Two toothed belts in a robot's forearm each join a motor to a parallel wrist shaft at 1:1, and one design of pulley is to serve all four places, 8,000 a year. The belts are S4.5M, 6 mm wide, and the pulley has 24 teeth. Every shaft is 8 mm with a 2 × 2 × 6 key, and has an M3 end screw with an 11 mm washer to clamp the pulley. On the wrist shafts the pulley bears against the inner ring of an 8 × 16 × 5 bearing and must not touch the outer one, nor a fixed lip of 14 mm bore that stands 1 mm past one of these bearings. The pulley may take 9.5 mm of shaft length. Torque peaks at 0.96 N m, and speed at about 4,500 rpm.

One flange per pulley is enough if the motor's pulley is fitted the other way round: the belt is then guided on both sides. It is slipped on to the motor's pulley from the end, and the wrist shaft's pulley, whose flange is at the outer end, is then slid into the belt and on to its shaft; to change the belt, that pulley comes off first. So I put a 38 mm flange, 1.5 mm thick, at one end and a 12 mm boss, 1.5 mm high, at the other. The boss passes through the lip and touches only the bearing's inner ring, and it also gives the washer a seat when the pulley is reversed.

Between them is a toothed face 6.5 mm wide for the 6 mm belt. The outside is 33.6 mm, 0.4 mm inside the pitch line in radius.

At the peak the key presses with 0.96 / 0.004 = 240 N on about 3.2 mm², or 75 MPa. That suits 7075, which also keeps the inertia low. The blank is turned, the 24 grooves are milled and the keyway is broached. The metal is left bare.

CAD program (FreeCAD, mm):

```python
"""Pulley."""

import math
import FreeCAD as App
import Part
from FreeCAD import Vector

HUB_BORE = 8
KEY = 2
BELT_PITCH = 4.5
PULLEY_TEETH = 24
PULLEY_R = PULLEY_TEETH * BELT_PITCH / (2 * math.pi) - 0.4  # the tips lie under the belt's cords
GROOVE_W, GROOVE_H, GROOVE_TIP, PULLEY_L, PULLEY_FLANGE, PULLEY_BOSS = 3.1, 1.85, 0.5, 9.5, 1.5, 12
FLANGE_R = 19
EDGE = 0.2

PULLEY_RIM = PULLEY_L - PULLEY_FLANGE
# (radius, z), with lead-ins on the outer corners
PULLEY = [
    (HUB_BORE / 2 + EDGE, 0),
    (PULLEY_BOSS / 2 - EDGE, 0),
    (PULLEY_BOSS / 2, EDGE),
    (PULLEY_BOSS / 2, PULLEY_FLANGE),
    (PULLEY_R - EDGE, PULLEY_FLANGE),
    (PULLEY_R, PULLEY_FLANGE + EDGE),
    (PULLEY_R, PULLEY_RIM),
    (FLANGE_R - EDGE, PULLEY_RIM),
    (FLANGE_R, PULLEY_RIM + EDGE),
    (FLANGE_R, PULLEY_L - EDGE),
    (FLANGE_R - EDGE, PULLEY_L),
    (HUB_BORE / 2 + EDGE, PULLEY_L),
    (HUB_BORE / 2, PULLEY_L - EDGE),
    (HUB_BORE / 2, EDGE),
]
KEYWAY_TO = HUB_BORE / 2 + 1


def turned(profile):
    """A profile of (radius, z) revolved about the z axis."""
    points = [Vector(r, 0, z) for r, z in profile]
    face = Part.Face(Part.makePolygon(points + points[:1]))
    return face.revolve(Vector(0, 0, 0), Vector(0, 0, 1), 360)


def groove_points():
    """One side of the groove on +x: where the tip's radius leaves the rim, its centre, where it meets the groove's arc."""
    middle, reach, apart = Vector(PULLEY_R - GROOVE_H + GROOVE_W / 2, 0, 0), PULLEY_R - GROOVE_TIP, GROOVE_W / 2 + GROOVE_TIP
    x = (reach ** 2 - apart ** 2 + middle.x ** 2) / (2 * middle.x)
    tip = Vector(x, math.sqrt(reach ** 2 - x ** 2), 0)
    return tip * (PULLEY_R / reach), tip, tip + (middle - tip) * (GROOVE_TIP / apart)


def across(p):
    """The point on the other side of the groove."""
    return Vector(p.x, -p.y, p.z)


rim, tip, flank = groove_points()
bend = tip + (rim + flank - tip * 2).normalize() * GROOVE_TIP
outer = Vector(PULLEY_R + 2, 0, 0)
bottom = Vector(PULLEY_R - GROOVE_H, 0, 0)
groove = Part.Face(Part.Wire([
    Part.LineSegment(outer, rim).toShape(),
    Part.Arc(rim, bend, flank).toShape(),
    Part.Arc(flank, bottom, across(flank)).toShape(),
    Part.Arc(across(flank), across(bend), across(rim)).toShape(),
    Part.LineSegment(across(rim), outer).toShape(),
])).extrude(Vector(0, 0, PULLEY_RIM))
grooves = [groove.rotated(Vector(0, 0, 0), Vector(0, 0, 1), k * 360 / PULLEY_TEETH) for k in range(PULLEY_TEETH)]
keyway = Part.makeBox(KEY, KEYWAY_TO, PULLEY_L + 2, Vector(-KEY / 2, 0, -1))

pulley = turned(PULLEY).cut(grooves).cut(keyway).removeSplitter()

result = pulley
Part.show(result)
```
